A robotic mower may run only while this key sits in its cover; the owner draws it out with a fingernail. Datum: on the centre line at the level of the pocket's recess, straight below the pocket's front edge at z 38.5; x rearward, z up.
- The pocket is 42 mm wide at x 0 and 30 at x 26, with 5 mm corners, all at z 38.5; below that its walls close in at 1.5 degrees, so by 1 mm a side at z 0. Its floor passes z 4.5 at x 14 and rises rearward at 40 degrees.
- A level recess, 11 long and 24 wide, lies at x 13.5, z 0.
- The cover's face passes z -1 at x 0, 16 at x 14 and 28.5 at x 26. The key should continue it.
- A slot through the floor, 2.9 long and 9 wide, has its rear edge at x 24.4. There the floor's underside is at z 10.6.
- The key carries a 6 x 3 mm magnet over a reed sensor, whose axis lies 12.5 mm under the recess at x 13.5. The sensor lies across the mower, its middle 7 mm right of the centre line, since an upright magnet over its middle would not close it.
- It must not shake out, and must bear sun and rain.

The key has to hold by itself, yet come out without a tool. I mould it in ASA, which stands the sun, with 0.3 mm of play in the pocket and its face 0.4 mm proud of the cover.

A round notch of 13 mm in the front edge takes the fingernail. The notch's wall stands upright. If it ended 0.3 mm above the pocket's floor, like the rest of the key, a nail about 0.5 mm thick would find no hold. So the foot of that wall and of the rib behind it is cut back by 2 mm. That leaves a gap of 2.3 mm, and the nail hooks about 2 mm under the wall before it meets the magnet's boss. At the back a tongue goes down through the slot, and its 0.7 mm barb catches under the floor. Both sides of the barb are ramped, so it snaps in and pulls out again. The tongue is 2 mm thick at its root and bends over 13.4 mm, so the strain is 1.5 × 2 × 0.7 / 13.4² = 1.2%, which ASA bears each time.

The magnet sits in a 9 mm boss that reaches down to the recess's floor, as near to the sensor as the cover allows. With glue alone in a bore that is open from below, the magnet would stay behind in the recess if the glue let go, and the drives' circuit would stay closed with the key drawn. So the magnet is glued in, and the boss's rim is then staked hot over it, as a lip 0.7 mm thick that covers its edge by 0.45 mm. The model shows the rim staked. It is moulded with the bore open and the rim 0.2 mm longer, since the lip takes 6.2 mm³ from a rim of 34 mm². The lip puts the magnet 0.7 mm above the recess's floor, 0.5 mm higher than glue alone would need, and the sensor must still be tried with the magnet at that height. The rest of the key is hollow from below, to keep the walls even and most of the face free of sink marks. A faint one may show over the boss, whose 2.2 mm wall meets the 2 mm face.

The model, in CadQuery:

```python
"""Safety key. Its magnet closes the drives' circuit. A fingernail in the notch draws it out, over the ramp of its barb.

Drawn in the mower's coordinates: the brief's datum lies at (-306, 0, 161.5), with x and z the same way.
"""

import math
import cadquery as cq

SEAM_GAP = 0.3
DRAFT = 1
DOME = [(-320, 143, 48, 5, 0, 0), (-280, 190, 47, 5, 0, 0), (-230, 224, 39, 4, 0, 5), (-160, 257, 31, 3, 4, 12), (-80, 271, 23, 2, 9, 14),
        (0, 268, 17, 2, 13, 14), (60, 252, 16, 3, 12, 14), (110, 227, 20, 8, 3, 14), (145, 192, 32, 13, 0, 14), (172, 149, 49, 16, 0, 14)]
CROWN, SHOULDERS, VALLEY = None, 4, 5  # the columns of DOME that lower a patch
SEAM = [(-316, 0), (-305, 54), (-271, 103), (-211, 141), (-133, 153), (-56, 151), (25, 144), (92, 132), (134, 101), (159, 57), (170, 0)]
CREASE = [(-308, 0), (-298, 51), (-267, 96), (-215, 124), (-143, 121), (-63, 106), (17, 88), (82, 83), (122, 80), (145, 48), (154, 0)]
CREASE_WIDTH = [3, 3, 3, 4, 6, 7, 9, 8, 5, 4, 4]
HORSESHOE = [(-302, 0), (-293, 44), (-270, 72), (-237, 73), (-201, 67), (-167, 62), (-139, 58), (-117, 49), (-102, 36), (-94, 19), (-92, 0)]
HORSESHOE_WIDTH = 6
KEY_POCKET = [(-306, -21), (-280, -15), (-280, 15), (-306, 21)]
KEY_FLOOR, KEY_SLOPE, KEY_NOTCH = (-292, 0, 166), 40, 13
KEY_RECESS, KEY_RECESS_Z = (11, 24, 2, (KEY_FLOOR[0] - 0.5, 0)), 161.5
KEY_SLOT_X = -281.6
KEY_TONGUE, KEY_TONGUE_Z, KEY_CATCH_Z, KEY_BARB = (1.7, 8), (168.5, 184.5), 172.1, 0.7
KEY_MAGNET = (6, 3)
KEY_NAIL, KEY_LIP = 2, 0.7  # the notch's wall is cut back so far for the nail; thickness of the rim staked over the magnet
KEY_GATE = (KEY_SLOT_X + KEY_BARB, 0, 190)  # a flat on the key sinks its gate
PANEL_AT, PANEL_SLOPE = (-179, 0, 237), 16
PANEL = cq.Location(PANEL_AT, (0, 1, 0), -PANEL_SLOPE)
BEZEL_L = 140
BEZEL_W = 80
BEZEL_H = 4
UP = cq.Vector(0, 0, 1)


def tan(degrees):
    return math.tan(math.radians(degrees))


def curve(xs, values):
    """The cubic spline through the values, as a function of x."""
    steps = [b - a for a, b in zip(xs, xs[1:])]
    rates = [(b - a) / h for a, b, h in zip(values, values[1:], steps)]
    bends = [0] * len(xs)
    for _ in range(30):
        for i in range(1, len(steps)):
            bends[i] = (6 * (rates[i] - rates[i - 1]) - steps[i - 1] * bends[i - 1] - steps[i] * bends[i + 1]) / (2 * (steps[i - 1] + steps[i]))

    def value(x):
        i = min(max(sum(start <= x for start in xs) - 1, 0), len(steps) - 1)
        a, b = x - xs[i], xs[i + 1] - x
        return values[i] + rates[i] * a - a * b * (bends[i] * (steps[i] + b) + bends[i + 1] * (steps[i] + a)) / (6 * steps[i])
    return value


def stations(count):
    return [i / 3 for i in range(3 * count - 2)]


def half_ring(rows):
    """Points on the smooth, symmetric loop through the rows: three to a row."""
    flipped = [(x, -y) for x, y in rows]
    loop = flipped[:0:-1] + list(rows) + flipped[-2::-1]
    columns = [curve(range(1 - len(rows), 2 * len(rows) - 1), column) for column in zip(*loop)]
    return [cq.Vector(*(column(t) for column in columns), 0) for t in stations(len(rows))]


def along(points):
    """The direction of a half ring at each point."""
    return [cq.Vector(0, 1, 0), *((b - a).normalized() for a, b in zip(points, points[2:])), cq.Vector(0, -1, 0)]


def inset(points, by):
    widths = by if isinstance(by, list) else [by] * len(points)
    return [p + way.cross(UP).normalized() * width for p, way, width in zip(points, along(points), widths)]


def level(points, z):
    return [cq.Vector(p.x, p.y, z) for p in points]


def mixed(a, b, share):
    return [p + (q - p) * share for p, q in zip(a, b)]


def sunk(bands, depth):
    """Bands of half rings, listed from the outside upward, moved into the wall by depth."""
    rings = [bands[0][0], *(r for band in bands for r in band[1:])]
    moved = []
    for k, points in enumerate(rings):
        row = []
        for i, way in enumerate(along(points)):
            normals = [(b[i] - a[i]).cross(way).normalized() for a, b in zip(rings[max(k - 1, 0):k + 1], rings[max(k, 1):k + 2])]
            row.append(points[i] - (normals[0] + normals[-1]) * (depth / (1 + normals[0].dot(normals[-1]))))
        moved.append(row)
    starts = [sum(len(band) - 1 for band in bands[:k]) for k in range(len(bands))]
    return [moved[start:start + len(band)] for start, band in zip(starts, bands)]


def ring(points):
    """The closed wire of a half ring and its mirror image."""
    right = [cq.Vector(p.x, p.y if 0 < i < len(points) - 1 else 0, p.z) for i, p in enumerate(points)]
    left = [cq.Vector(p.x, -p.y, p.z) for p in right[::-1]]
    return cq.Wire.assembleEdges([
        cq.Edge.makeSpline(half, tangents=[cq.Vector(0, half[1].y, 0), cq.Vector(0, -half[-2].y, 0)], parameters=list(range(len(half))), scale=False)
        for half in (right, left)
    ])


def skin(band):
    """The side faces over a band of half rings, which have four edges each; the loft's ends have two."""
    loft = cq.Solid.makeLoft([ring(points) for points in band], len(band) == 2)
    return [face for face in loft.Faces() if len(face.Edges()) == 4]


def hull(*parts):
    """A solid skinned over half rings. A band of rings is one smooth face, a single ring is joined straight to its neighbours; the first and the last are flat."""
    bands = []
    for part in parts:
        band = [part] if isinstance(part[0], cq.Vector) else part
        if bands and bands[-1][-1] is not band[0]:
            bands.append([bands[-1][-1], band[0]])
        bands.append(band)
    faces = [face for band in bands if len(band) > 1 for face in skin(band)]
    ends = [cq.Face.makeFromWires(ring(points)) for points in (bands[0][0], bands[-1][-1])]
    return cq.Workplane(obj=cq.Solid.makeSolid(cq.Shell.makeShell([ends[0], *faces, ends[1]])))


def toward(z0, z1, at=(0, 0)):
    """A workplane at z0 that faces z1."""
    return cq.Workplane(cq.Plane((*at, z0), (1, 0, 0), (0, 0, z1 - z0)))


def drafted(corners, radius, grow, z0, z1, draft=DRAFT):
    """A polygon with round corners, grown by so much at z0, drawn to z1 and narrowing on the way."""
    return toward(z0, z1).polyline(corners).close().offset2D(-radius).offset2D(radius + grow).extrude(abs(z1 - z0), taper=draft)


def rib(length, width, z0, z1, at=(0, 0), draft=DRAFT):
    """A rib of that size at its root z0, which narrows toward z1."""
    return toward(z0, z1, at).rect(length, width).extrude(abs(z1 - z0), taper=draft)


def peg(d, z0, z1, at=(0, 0), draft=DRAFT):
    """A round boss or core pin: d across at its free end z1, and wider toward its root z0."""
    length = abs(z1 - z0)
    if not draft:
        return toward(z0, z1, at).circle(d / 2).extrude(length)
    return cq.Workplane(obj=cq.Solid.makeCone(d / 2 + length * tan(draft), d / 2, length, cq.Vector(*at, z0), cq.Vector(0, 0, z1 - z0)))


def above(plane, height=0):
    """All that lies more than height above a plane."""
    return cq.Workplane(plane).workplane(offset=height).rect(1000, 1000).extrude(500)


def side_profile(points, half_width=400):
    """A closed outline in x and z, drawn right across."""
    return cq.Workplane("XZ").polyline(points).close().extrude(half_width, both=True)


DOME_COLUMNS = [curve([row[0] for row in DOME], column) for column in zip(*DOME)]


def dome_z(x, y, patch=CROWN):
    top, square, fourth = (column(x) for column in DOME_COLUMNS[1:4])
    return top - square * (y / 100) ** 2 - fourth * (y / 100) ** 4 - (max(DOME_COLUMNS[patch](x), 0) if patch else 0)


def on_dome(points, patch=CROWN):
    return [cq.Vector(p.x, p.y, dome_z(p.x, p.y, patch)) for p in points]


def panel_ring(grow, z):
    """The bezel's oval, with a point in line with each of the horseshoe's."""
    r, reach = BEZEL_W / 2 + grow, (BEZEL_L - BEZEL_W) / 2
    points = []
    for turn in map(curve(range(11), [0, 24, 48, 76, 105, 135, 160, 185, 208, 230, 250]), stations(len(HORSESHOE))):
        angle = math.radians(min(turn, 90) + max(turn - 160, 0))
        points.append(cq.Vector(-r * math.cos(angle) + reach * (min(max(turn - 90, 0), 70) / 35 - 1), r * math.sin(angle), z))
    return [cq.Vector((PANEL * cq.Location(p)).toTuple()[0]) for p in points]


def cover_bands():
    """The cover's outside, from the seam up: shoulders, step, crown, horseshoe, valley and the bezel's seat."""
    seam, crease, shoe = half_ring(SEAM), half_ring(CREASE), half_ring(HORSESHOE)
    foot = inset(crease, [-curve(range(len(CREASE)), CREASE_WIDTH)(t) for t in stations(len(CREASE))])
    floor, seat = inset(shoe, HORSESHOE_WIDTH), panel_ring(1, -BEZEL_H)
    shoulders = [on_dome(mixed(seam, foot, k / 4), SHOULDERS) for k in range(5)]
    crown = [on_dome(mixed(crease, shoe, k / 8)) for k in range(9)]
    misfit = [p - q for p, q in zip(seat, on_dome(seat, VALLEY))]
    valley = [[p + m * (k / 4) ** 2 for p, m in zip(on_dome(mixed(floor, seat, k / 4), VALLEY), misfit)] for k in range(5)]
    return [shoulders, [shoulders[-1], crown[0]], crown, [crown[-1], valley[0]], valley, [valley[-1], panel_ring(-14, -BEZEL_H)]]


def under_cover(depth):
    """All that lies more than depth under the cover's outside."""
    bands = sunk(cover_bands(), depth)
    return hull(level(inset(bands[0][0], 1), 100), *bands)


floor = cq.Plane(cq.Location(KEY_FLOOR, (0, 1, 0), -KEY_SLOPE))
gate = cq.Plane(cq.Location(KEY_GATE, (0, 1, 0), 90 + DRAFT))


def key_pocket(grow=0):
    return drafted(KEY_POCKET, 5, grow, 200, 140, 1.5).intersect(above(floor, -grow))


notch, (x, _), (thick, wide), (tip, root) = (KEY_POCKET[0][0], 0), KEY_RECESS[3], KEY_TONGUE, KEY_TONGUE_Z
back, barb = KEY_SLOT_X - 0.15, KEY_SLOT_X + KEY_BARB
ceiling = under_cover(1.6)

key = key_pocket(-SEAM_GAP).intersect(under_cover(-0.4))
key = key.cut(peg(KEY_NOTCH, 140, 200, notch, 0.6))
key = key.cut(peg(KEY_NOTCH + 4.5, 140, 200, notch, 0.6).cut(above(floor, SEAM_GAP + KEY_NAIL)))  # the nail hooks under the notch's wall
key = key.cut(above(gate))
room = drafted(KEY_POCKET, 5, -2.9, 140, 200, 0.6).cut(peg(KEY_NOTCH + 4.5, 200, 140, notch, 0.6))
key = key.cut(room.intersect(ceiling))
boss = peg(KEY_MAGNET[0] + 3, 200, KEY_RECESS_Z, (x, 0), 0.6).union(rib(5, 3, 200, KEY_RECESS_Z + 0.5 + KEY_NAIL, (x - 4, 0), 0.6))
key = key.union(boss.intersect(under_cover(0.6)))
# Drawn staked: the bore is moulded open, and its rim 0.2 longer
key = key.cut(peg(KEY_MAGNET[0] + 0.1, KEY_RECESS_Z + KEY_LIP, KEY_RECESS_Z + KEY_LIP + KEY_MAGNET[1], (x, 0), 0))
key = key.cut(peg(KEY_MAGNET[0] - 1.5, KEY_RECESS_Z, 190, (x, 0), 0.6).intersect(ceiling))
key = key.cut(rib(6, wide + 3, tip, root, (back, 0), 0.6))
tongue = side_profile([(back - thick - 0.3, root + 0.5), (back - thick + 0.1, tip), (back - 0.5, tip), (barb, KEY_CATCH_Z - 1.2), (barb, KEY_CATCH_Z - 0.8), (back, KEY_CATCH_Z + 0.05), (back, root + 0.5)])
key = key.union(tongue.intersect(rib(20, wide + 0.2, root + 1, tip, (back, 0), 0.6)))

result = key
```
